A phone sits above a drone controller on this arm, and the user tilts it by hand. The phone's holder clamps on a standard 17 mm ball.

At its lower end the arm joins a hinge on the controller: three prongs, each 3 mm thick, 6.3 mm apart centre to centre, with round heads of 7 mm radius. An M4 screw through them is the pivot and, when tightened, the clamp. Measure from that pivot. The ball's centre should be about 43 mm away, so that the holder clears the case.

Phone and holder weigh up to 300 g, with their centre 50 mm beyond the ball's. Allow for knocks of five times that weight, 15 N, from any side. Outdoor use, 0 to 40 °C; 120 a year.

The neck under the ball is the slimmest point. It is round and 6.7 mm thick where it meets the ball, 7.8 mm below the ball's centre. 15 N at 57.8 mm makes 867 N mm, and over a section modulus of 29.5 mm³ that is 29 MPa. PA12 takes about 45, provided that the layers don't lie across the neck. I therefore print it in nylon powder lying down, with the layers along the stem.

Two 3 mm prongs enter the hinge's 3.3 mm gaps with 0.15 mm of play on each side, which the screw closes. That gives four friction faces. To hold 15 N at 93 mm they need a clamp force of about 350 N at a friction of 0.2, easy for an M4 screw. From the side, 15 N x 84 mm on two prong roots 12.4 mm wide gives 34 MPa at worst.

The prongs join 9 mm from the pivot, 2 mm clear of the hinge's heads, so the arm swings freely. From there a solid stem, 9.3 mm wide, runs to 22 mm, and a cone carries on to the ball.

The model, in FreeCAD:

```python
"""Ball arm."""

import FreeCAD as App
import Part
from FreeCAD import Vector

CLEAR_M4 = 4.5
LEAD_IN = 0.4
PRONG_T = 3
PRONG_PLAY = 0.15
PRONG_R = 7
PRONG_PITCH = 2 * (PRONG_T + PRONG_PLAY)
BALL_D = 17
BALL_REACH = 43
STEM_L = 22
STEM_W = 10
BALL_NECK = 6.5
X = Vector(1, 0, 0)


def both_halves(half):
    return half + [(-x, y) for x, y in reversed(half)]


def slab(half, thickness):
    """A symmetric profile in the YZ plane, given by its right half, thickened evenly about that plane."""
    points = [Vector(-thickness / 2, y, z) for y, z in both_halves(half)]
    return Part.Face(Part.makePolygon(points + points[:1])).extrude(X * thickness)


def prong(foot_z, foot_w):
    """One leaf of the ball arm's hinge, about the pivot, with a lead-in round its head; its foot lies at foot_z."""
    start = Vector(-PRONG_T / 2, 0, 0)
    head = Part.makeCylinder(PRONG_R, PRONG_T, start, X)
    head = head.makeChamfer(LEAD_IN, [e for e in head.Edges if isinstance(e.Curve, Part.Circle)])
    leaf = head.fuse(slab([(PRONG_R, 0), (foot_w / 2, foot_z)], PRONG_T))
    return leaf.cut(Part.makeCylinder(CLEAR_M4 / 2, PRONG_T, start, X)).removeSplitter()


leaf, wide, crotch = prong(STEM_L, STEM_W), PRONG_PITCH + PRONG_T, PRONG_R + 2
crotch_half = PRONG_R + (STEM_W / 2 - PRONG_R) * crotch / STEM_L
stem = slab([(crotch_half, crotch), (STEM_W / 2, STEM_L)], wide)
neck = Part.makeCone(
    wide / 2 - 0.05, BALL_NECK / 2, BALL_REACH - STEM_L - BALL_D / 2 + 2, Vector(0, 0, STEM_L)
)
ball = Part.makeSphere(BALL_D / 2, Vector(0, 0, BALL_REACH))

arm = leaf.translated(X * (-PRONG_PITCH / 2))
for piece in (leaf.translated(X * (PRONG_PITCH / 2)), stem, neck, ball):
    arm = arm.fuse(piece).removeSplitter()

result = arm
Part.show(result)
```
